Mount an emergency stop switch on the 5 mm aluminium lid of a robot. The switch needs a 22.3 mm panel hole; its head is 37 mm across and its lock nut 29 mm over the corners and 4 mm thick.

The lid has a 32 mm clearance hole at the switch's centre, which is our datum. M5 threads are at (±77.5, ±12.15); use only these. Two hinge leaves lie behind, starting at x ±25 and y 26, their corners rounded 4 mm. The lid's edges are at x ±115.

People will hit the switch with a fist. It must look like one deliberate control, not an accessory, and stand rain and −10 °C. We need 300 a year.

The threads are far apart and the switch sits between them, so the piece is a strip, 174 × 37, lying flat on the lid. A fist's blow goes straight into the aluminium: the plate is unsupported only over the 32 mm hole, which also takes the lock nut.

A plain strip would be exactly as wide as the switch's head. I therefore swell it to 69 mm in the middle, which shows 16 mm of plate before and behind the head. The swelling's R45 arcs pass the hinges' rounded corners by 0.8 mm, and R40 blends lead back to the strip.

It is routed from 6 mm textured ABS sheet. That needs no mould, which 300 a year would hardly repay, and no paint. The sheet is yellow, because ISO 13850 asks for that colour behind an emergency stop's red head wherever practicable; dark grey sheet would miss this. With M5 × 12 screws, 6 mm of plate leaves 6 mm for the lid's full thread.

Laid dry, the plate would not keep rain out: water would creep under it to the 32 mm hole and down the screws. It is therefore bedded on an unbroken bead of MS polymer round that hole. The bead is laid on a 50 mm circle, midway between the hole and the plate's nearest edges, and pressed out to a film while wet, so that the plate still lies flat. The four screws go in with the same polymer on their threads: the usual anaerobic thread sealant would crack the ABS under their heads.

The model, in CadQuery:

```python
"""Stop plate, of yellow ABS sheet. It is bedded on the lid in MS polymer, which also seals its screws."""

import cadquery as cq

CLEAR = {3: 3.4, 4: 4.5, 5: 5.5, 6: 6.6}  # ISO 273 clearance holes
LID_ROWS = 155
LID_PITCH = 24.3
STOP_PLATE, STOP_PLATE_T, STOP_PLATE_R = (174, 37), 6, 8
STOP_BULGE, STOP_BULGE_R, STOP_BLEND_R = 34.5, 45, 40
STOP_HOLE = 22.3

bulge = (
    cq.Workplane("XY")
    .center(0, STOP_BULGE - STOP_BULGE_R)
    .circle(STOP_BULGE_R)
    .extrude(STOP_PLATE_T)
    .intersect(
        cq.Workplane("XY")
        .center(0, STOP_BULGE_R - STOP_BULGE)
        .circle(STOP_BULGE_R)
        .extrude(STOP_PLATE_T)
    )
)

plate = (
    cq.Workplane("XY")
    .rect(*STOP_PLATE)
    .extrude(STOP_PLATE_T)
    .edges("|Z")
    .fillet(STOP_PLATE_R)
    .union(bulge)
    .edges("|Z")
    .filter(lambda e: 10 < abs(e.Center().x) < STOP_BULGE_R - 2)
    .fillet(STOP_BLEND_R)
)

result = (
    plate.faces(">Z")
    .workplane(origin=(0, 0, STOP_PLATE_T))
    .hole(STOP_HOLE)
    .faces(">Z")
    .workplane(origin=(0, 0, STOP_PLATE_T))
    .rarray(LID_ROWS, LID_PITCH, 2, 2)
    .hole(CLEAR[5])
)
```
